- Carries one side of a tilting instrument plate on a robot head. The plate's other side hangs on an arm already locked to the same shaft, so this arm must be free to find its angle in assembly and then hold without play.
- All sizes from the tilt axis and the housing's flat side, outward.
- The shaft is 8 mm and ends at 6.9, with an M4 thread in its end. The arm must also press the bearing's inner ring (10 mm across, face at 0.8) inward, and not touch the outer ring.
- An O-ring, 16 mm bore and 1.8 mm cord, seals between housing and arm.
- The plate lies 32 above the axis. It is 25.4 deep, ends at 10.5, and has 3.4 mm holes at 6, 7.5 to each side of the axis.
- It shares a torque of 6.4 N m at worst with the other arm.
- Quantity: ten a year.

A pin or key would fix the angle before the plate is on, and any error would twist the plate. A slit clamp holds at whatever angle the plate gives it, so it is tightened last.

The arm is milled from 6061-T6, 9 mm thick, with an 8 mm reamed bore. A 1 mm slit runs from the round lower end through the bore and on to 14 mm above the axis; without that extra length the jaws would be too stiff to close. An M3 screw 8.4 mm below the axis pulls them together, its head in a notch in the front edge.

The outer face has a recess of 12.5 mm, 3.3 mm deep, for a washer and an M4 screw. The shaft ends 0.3 mm below its floor, so the screw draws the arm inward. A 9.8 mm boss, 0.7 mm high, passes that pull to the inner ring alone. The slit crosses the O-ring's seat and has to be filled with silicone after clamping.

CAD program (build123d, mm):

```python
"""Clamped bracket. x runs outward from the arm's inner face, which lies 1.5 mm outside the housing's flat side; y and z start at the tilt axis, z up."""

import math
from typing import NamedTuple
from build123d import *

RIGHT = (1, 0, 0)
LEFT = (-1, 0, 0)
BACK = (0, 1, 0)
DOWN = (0, 0, -1)
BOTH = (-1, 1)
QUARTER = 6.35  # 1/4-20 UNC, the tripod thread
THREADS = {2: (0.4, 1.6), 2.5: (0.45, 2.05), 3: (0.5, 2.5), 4: (0.7, 3.3), QUARTER: (1.27, 5.1), 12: (1.5, 10.5)}  # pitch, tap drill
CLEAR = {2: 2.4, 2.5: 2.9, 3: 3.4, QUARTER: 6.8}  # clearance drills
EDGE = 0.4  # broken edges of milled pieces
LEAD_IN = 0.3  # mouths of seats, ends of shafts
DRILL_POINT = 118
SHAFT_D = 8
FLANGE_T = 0.8
COLLAR_D = 9.8
SEAL_ROOM = 1.5
BRACKET_W, BRACKET_T, BRACKET_H = 25.4, 9, 32
BOSS_H = SEAL_ROOM - FLANGE_T
WASHER_RECESS = (12.5, 3.3)
SLIT, SLIT_END, CLAMP_Z, CLAMP_SEAT, CLAMP_NOTCH = 1, 14, -8.4, 4, 6  # the slit runs on past the bore, so that the jaws can close
PLATE_SCREW_Y = 7.5


class Bore(NamedTuple):
    """Like holes: drilled ("drill"), flat-bottomed ("flat"), reamed or bored ("fit"), tapped ("tap"), or only the lead-in at a fit's far end ("sink")."""
    kind: str
    d: float
    depth: float
    way: tuple
    spots: list
    through: bool = False
    lead_in: bool = True


def core_depth(bore):
    """How deep the drill's full diameter goes ahead of a tap or a reamer."""
    return bore.depth + (0 if bore.through else 2 * THREADS[bore.d][0] if bore.kind == "tap" else 0.6 * (bore.kind == "fit" and bore.d < 10))


def core_d(bore):
    return THREADS[bore.d][1] if bore.kind == "tap" else round(bore.d - 0.2 * (bore.kind == "fit"), 1)


def hole_tools(bores):
    """The room that the holes take."""
    tools = []
    for bore in bores:
        r, core, deep = bore.d / 2, core_d(bore) / 2, core_depth(bore)
        mouth = [(r + LEAD_IN, 0), (r, LEAD_IN)] if bore.kind in ("fit", "sink") and bore.lead_in else [(r, 0)]
        if bore.through or bore.kind in ("flat", "sink") or bore.kind == "fit" and bore.d >= 10:
            end = [(0, bore.depth)]
        else:
            end = [(core, bore.depth), (core, deep)] * (bore.kind != "drill") + [(0, deep + core / math.tan(math.radians(DRILL_POINT / 2)))]
        tool = turned([(0, 0), *mouth, (r, bore.depth), *end])
        tools += [toward(spot, bore.way) * tool for spot in bore.spots]
    return tools


def toward(spot, way, x=None):
    """The place at spot whose z points along way."""
    return Plane(Vector(spot), x_dir=x, z_dir=Vector(way)).location


def turned(profile):
    """A solid of revolution about z from (radius, z) corners."""
    with BuildPart() as part:
        with BuildSketch(Plane.XZ):
            Polygon(*profile, align=None)
        revolve(axis=Axis.Z)
    return part.part


def brick(x0, x1, y0, y1, z0, z1):
    return Solid.make_box(x1 - x0, y1 - y0, z1 - z0, Plane((x0, y0, z0)))


BRACKET_TOP_HOLES = Bore("tap", 3, 8, DOWN, [(BRACKET_T / 2, s * PLATE_SCREW_Y, BRACKET_H) for s in BOTH])
CLAMPED_HOLES = [
    BRACKET_TOP_HOLES,
    Bore("flat", CLEAR[3], CLAMP_SEAT + SLIT / 2, BACK, [(BRACKET_T / 2, -CLAMP_SEAT, CLAMP_Z)]),
    Bore("tap", 3, 10, BACK, [(BRACKET_T / 2, SLIT / 2, CLAMP_Z)], True),
    Bore("flat", *WASHER_RECESS, LEFT, [(BRACKET_T, 0, 0)]),
    Bore("fit", SHAFT_D, BRACKET_T + BOSS_H, RIGHT, [(-BOSS_H, 0, 0)], True),
]


def bracket_outline():
    with BuildSketch(Plane.YZ) as outline:
        Circle(BRACKET_W / 2)
        Rectangle(BRACKET_W, BRACKET_H, align=(Align.CENTER, Align.MIN))
    return outline.sketch


holes = CLAMPED_HOLES
slit = True

with BuildPart() as leg:
    extrude(bracket_outline(), BRACKET_T, dir=RIGHT)
    chamfer([e for face in leg.faces().filter_by(Axis.X) for e in face.edges()], EDGE)
    with BuildSketch(Plane.YZ):  # bears on the inner ring alone
        Circle(COLLAR_D / 2)
    extrude(amount=-BOSS_H)
    add(hole_tools(holes), mode=Mode.SUBTRACT)
    if slit:
        add(brick(-BOSS_H, BRACKET_T, -SLIT / 2, SLIT / 2, -BRACKET_W / 2, SLIT_END), mode=Mode.SUBTRACT)
        with BuildSketch(Plane.XZ.offset(CLAMP_SEAT)):  # seat for the clamp screw's head
            with Locations((BRACKET_T / 2, CLAMP_Z - BRACKET_W / 2)):
                SlotCenterToCenter(BRACKET_W, CLAMP_NOTCH, rotation=90)
        extrude(amount=BRACKET_W, mode=Mode.SUBTRACT)

result = leg.part
```
